Serum has to reach a finger pump from the bottom of a 15 ml glass bottle until little is left, with the bottle upright or slightly tilted. Measured from the middle of the bottle's floor, the pump's socket opens downwards at 30.4 mm on the bottle's axis and ends at 37.7 mm, with a 3.3 mm bore and a bead of 3.2 mm; the floor falls 0.5 mm towards a wall of 24.3 mm inside diameter with a 2 mm corner radius. The part goes in with the pump through a neck of 10.65 mm smallest bore, lies in serum or oil for two years, and is needed 2,000,000 times a year.

The floor is lowest near the wall, so the tube should end off the axis. It must also flex to pass the neck. Soft LDPE tube, bent and cut to length, does both.

It is 3.5 mm outside, 0.2 mm larger than the socket, so it holds and seals by its own squeeze with the bead biting in. The 2 mm bore leaves a 0.75 mm wall.

A straight run of 23 mm fills the 7.3 mm socket and continues down. A bend of 14 mm radius through 52 degrees and a 4 mm tail then bring the end 8.5 mm off the axis, with its lower edge about 0.1 mm above the floor.

The end is cut square to the tube but lies aslant to the floor, so the floor cannot close it. A straight tube standing on its square end could be blocked.

The part in CadQuery (millimetres):

```python
"""Dip tube, Z up. The origin is the middle of its top end, 37.7 mm above the middle of the bottle's floor."""

import math

import cadquery as cq

TUBE_D, TUBE_STRAIGHT, TUBE_R, TUBE_ANGLE, TUBE_TAIL = 3.5, 23, 14, 52, 4
TUBE_BORE = 2

bend = math.radians(TUBE_ANGLE)

path = (
    cq.Workplane("XZ")
    .lineTo(0, -TUBE_STRAIGHT)
    .threePointArc(
        (TUBE_R * (math.cos(bend / 2) - 1), -TUBE_STRAIGHT - TUBE_R * math.sin(bend / 2)),
        (TUBE_R * (math.cos(bend) - 1), -TUBE_STRAIGHT - TUBE_R * math.sin(bend)),
    )
    .line(-TUBE_TAIL * math.sin(bend), -TUBE_TAIL * math.cos(bend))
)

tube = cq.Workplane("XY").circle(TUBE_D / 2).circle(TUBE_BORE / 2).sweep(path)

result = tube
```
